Two 37 kg battery packs stand one behind the other on a vehicle's deck, 511 mm long together, and must be held down over rough ground. An M6 tie rod rises at each end of the pair, the two 539 mm apart; this part joins the rods across the packs' tops. On a hard bump the packs push up with 2.2 kN, spread along its length. Live posts and bolts stand 30 mm above the packs, at least 140 mm to each side of the rods' line, and a sheet hood lies 49 mm above the packs. If the hood is dented, it must not reach the posts. 300 a year.

Pushed up between the rods, the strap bends with about 2.2 kN × 539 mm / 8 = 148 N·m. A flat strip of this width and gauge would see over 2,000 MPa. Folding up both edges solves that: a channel 54 mm wide with 40 mm lips in 2.66 mm S235 has a section modulus near 2,090 mm³, so the stress is about 70 MPa.

The lips do a second job. They stand 10 mm higher than the live bolts and 9 mm below the hood, so a broad dent in the hood lands on them first. A sharp one right above a post is to be tested.

The strap is 561 mm long, 11 mm past each rod, with a 6.6 mm hole for each. Laser cutting and two folds suit a few hundred a year. Zinc plating protects it under the hood.

The part in CadQuery (millimetres):

```python
"""Pack strap."""

import cadquery as cq

DECK_T = 2.66
BEND_R = 3
CLEAR = {6: 6.6}  # ISO 273 medium
ROD_Y = (-568, -29)


def make_pack_strap():
    strap = (
        cq.Workplane("XZ", origin=(0, ROD_Y[1] + 11, 0))
        .polyline([
            (-27, 40), (-27, 0), (27, 0), (27, 40),
            (27 - DECK_T, 40), (27 - DECK_T, DECK_T), (-27 + DECK_T, DECK_T), (-27 + DECK_T, 40),
        ])
        .close()
        .extrude(ROD_Y[1] - ROD_Y[0] + 22)
    )
    strap = strap.edges("|Y").edges(">>Z[1]").fillet(BEND_R)
    strap = strap.edges("|Y").edges("<Z").fillet(BEND_R + DECK_T)
    holes = (
        cq.Workplane("XY")
        .pushPoints([(0, y) for y in ROD_Y])
        .circle(CLEAR[6] / 2)
        .extrude(DECK_T)
    )
    return strap.cut(holes)


result = make_pack_strap()
```
